On the right flank of a simulator's tail a lamp needs a cover that lets its light out in three fields. The flank is a flat 1.5 mm sheet that leans inward by 10.7 degrees toward the top and by 6.3 toward the rear; places on it, and the lens's size, are given as seen from the side. Three M4 screws come through it from inside; seen from the side, the second sits 240 mm aft of the first and 83 mm lower, the third 75 mm forward of it and 200 mm lower. The cover must also hide two M6 rivet nuts that stand 10 mm out of the flank, one 72 mm forward of the first screw and 3 mm lower, the other 28 mm aft and 188 mm lower. The lamp's board lies on the flank with its top 6.1 mm up and its LEDs 14 mm apart. Measured from the first screw, two slanting bars of LEDs side by side fill the space from 71 mm forward to 49 mm aft, and a six-cornered field lies 85 to 159 mm aft, all between 35 and 167 mm down. A 3 mm diffusing lens, 255 x 158 mm, covers all three. No screw head may show outside, and the lamp must stay serviceable. 30 a year.

The lens should lie about as far from the LEDs as they are from each other, or single points will show. I set the face 22 mm off the flank. With 1.5 mm of sheet and the 3 mm lens glued behind it, 11.4 mm remains above the board, near the 14 mm pitch.

The cover is a five-sided tray folded from one blank of 1.5 mm 5052 aluminium, with its flanges standing on the flank. Those along the top and the rear slope out 16 mm; the lower and front ones are steeper. The bend of the lower flange stops 12 mm short of its corners to make room for the brake's punch.

Three windows match the LED fields. The two slanting ones are separated by a bar about 6 mm wide. Three 7.1 mm holes take 22 mm standoffs, pressed in flush, which reach the flank and receive the screws from inside. Three screws free the cover, but the third lies in the tail's closed electrics bay, behind a brace that bars the way from the bay's hatch. The bay's rear cover, with twelve screws of its own, has to come off first.

The part in CadQuery (millimetres):

```python
"""Right side panel. The solid's origin is the upper front corner of its outer face, taken as sharp, and not the first screw:
x runs aft along the top edge, y down the face and z outward. The outlines and screws below are in the machine's x (aft) and z (up)."""

from math import atan2, copysign, degrees, tan
import cadquery as cq

SKIN = 1.5  # thickness of the cover's aluminium sheet
SEAM = 0.1  # each sheet stands this far back from a welded seam
BEND_R = SKIN  # inside radius of the bends
TAIL_X, TAIL_TOP, TAIL_RAKE, DECK_FRONT = 1335, 1498, 0.24, 782
RIDGE_Y, SHOULDER, EAVE = 170, (440, 1452), (500, 1425)
SIDE_PANEL, SIDE_PANEL_H = [(781, 1382), (1094, 1307), (1167, 1257), (1088, 1153), (690, 1105)], 22
FLARES = (16, 16, 16, 6, 2)  # how far each flange leans out
RELIEFS = (SKIN, SKIN, SKIN, 12, SKIN)  # bends stop short of their corners, one by more to make room for the punch
SLITS = [[(835, 1303), (874, 1299), (842, 1176), (799, 1171)],
         [(880, 1298), (919, 1292), (884, 1178), (848, 1176)],
         [(978, 1291), (1025, 1289), (1029, 1247), (1006, 1192), (955, 1188), (979, 1239)]]
SIDE_SCREWS = [(870, 1338), (1110, 1255), (795, 1138)]  # flush standoffs
X, Y, Z = cq.Vector(1, 0, 0), cq.Vector(0, 1, 0), cq.Vector(0, 0, 1)


def through(a, b, c, out):
    """The plane through three points, looking out."""
    normal = (b - a).cross(c - a).normalized()
    return cq.Plane(a, b - a, normal * copysign(1, normal.dot(out)))


def meet(*planes, **given):
    """Where three planes meet; x=, y= or z= stands for a plane."""
    rows = [(p.zDir, p.zDir.dot(p.origin)) for p in planes] + [({"x": X, "y": Y, "z": Z}[k], v) for k, v in given.items()]
    (a, p), (b, q), (c, r) = rows
    return (b.cross(c) * p + c.cross(a) * q + a.cross(b) * r) * (1 / a.dot(b.cross(c)))


def laid(plane, outline):
    """An outline given in x and z, laid on a side wall."""
    return [meet(plane, x=x, z=z) for x, z in outline]


def sides(outline):
    return list(zip(outline, outline[1:] + outline[:1]))


def normal_of(outline):
    return sum((a.cross(b) for a, b in sides(outline)), cq.Vector()).normalized()


def inset(outline, steps):
    """An outline with each side moved in by its own distance."""
    normal = normal_of(outline)
    ins = [normal.cross(b - a).normalized() for a, b in sides(outline)]
    moved = []
    for k, p in enumerate(outline):
        u, v, s, t = ins[k - 1], ins[k], steps[k - 1], steps[k]
        c = u.dot(v)
        moved.append(p + (u * (s - c * t) + v * (t - c * s)) * (1 / (1 - c * c)))
    return moved


def seam(normal, neighbour, edge):
    """How far a flange ends short of the edge where it meets its neighbour, both given by their normals."""
    inward = normal.cross(edge).normalized()
    across = inward + neighbour.cross(edge).normalized()
    return max(0, SKIN * normal.dot(across) / inward.dot(across)) + SEAM


# The side wall of the machine, and the panel's face that stands off it
FASCIA = cq.Plane((TAIL_X, 0, TAIL_TOP), (0, 1, 0), (1, 0, -TAIL_RAKE))
RIDGE_END, SHOULDER_END, EAVE_TAIL, FASCIA_SIDE = [
    meet(FASCIA, y=y, z=z) for y, z in ((RIDGE_Y, TAIL_TOP), SHOULDER, EAVE, (535, 1262))]
RIDGE_START = cq.Vector(DECK_FRONT, RIDGE_END.y, RIDGE_END.z)
DECK = through(RIDGE_START, RIDGE_END, SHOULDER_END, Z)
SHOULDER_START = meet(DECK, x=DECK_FRONT, y=520)
CHAMFER = through(SHOULDER_START, SHOULDER_END, EAVE_TAIL, Z)
EAVE_START = meet(CHAMFER, x=767, y=562)
FLANK = through(EAVE_START, EAVE_TAIL, FASCIA_SIDE, Y)
SIDE_FACE = cq.Plane(FLANK.origin + FLANK.zDir * SIDE_PANEL_H, FLANK.xDir, FLANK.zDir)

corners = laid(SIDE_FACE, SIDE_PANEL)
own = cq.Plane(corners[0], corners[1] - corners[0], SIDE_FACE.zDir).toLocalCoords


def flat_points(outline):
    """An outline in the machine's x and z, in the panel's own x and y."""
    return [(p.x, p.y) for p in map(own, laid(SIDE_FACE, outline))]


# The tray as sharp facets: its face, and a flange from each side that sinks and flares out
face = [cq.Vector(x, y, 0) for x, y in flat_points(SIDE_PANEL)]
rim = [p - Z * SIDE_PANEL_H for p in inset(face, [-f for f in FLARES])]
flanges = [[b, a, c, d] for (a, b), (c, d) in zip(sides(face), sides(rim))]
normals = [normal_of(f) for f in flanges]
angles = [atan2(SIDE_PANEL_H, f) for f in FLARES]
backs = [(BEND_R + SKIN) * tan(angle / 2) for angle in angles]

# Face, with its slits and screw holes
face_flat = inset(face, backs)
sheet = cq.Workplane("XY").polyline([(p.x, p.y) for p in face_flat]).close()
for slit in SLITS:
    sheet = sheet.polyline(flat_points(slit)).close()
sheet = sheet.pushPoints(flat_points(SIDE_SCREWS)).circle(7.1 / 2).extrude(-SKIN)

# Flanges and their bends
count = len(flanges)
for k, (b, a, c, d) in enumerate(flanges):
    normal, along = normals[k], (b - a).normalized()
    before, after = normals[k - 1], normals[(k + 1) % count]
    foot = SKIN / tan(angles[k]) + SEAM
    flat = inset(flanges[k], [backs[k], seam(normal, before, c - a), foot, seam(normal, after, b - d)])
    plane = cq.Plane(a, along, normal)
    local = [plane.toLocalCoords(p) for p in flat]
    flange = cq.Workplane(plane).polyline([(p.x, p.y) for p in local]).close().extrude(-SKIN)

    # the length that both flats share, less a relief at each end
    start = max((p - a).dot(along) for p in (face_flat[k], flat[1])) + RELIEFS[k]
    end = min((p - a).dot(along) for p in (face_flat[(k + 1) % count], flat[0])) - RELIEFS[k]
    length = end - start
    origin = a + Z.cross(along) * backs[k] + along * start
    bend = (
        cq.Workplane(cq.Plane(origin, along, along.cross(Z)))
        .moveTo(length / 2, -SKIN / 2)
        .rect(length, SKIN)
        .revolve(degrees(angles[k]), (0, -BEND_R - SKIN, 0), (length, -BEND_R - SKIN, 0))
    )
    sheet = sheet.union(bend).union(flange)

result = sheet
```
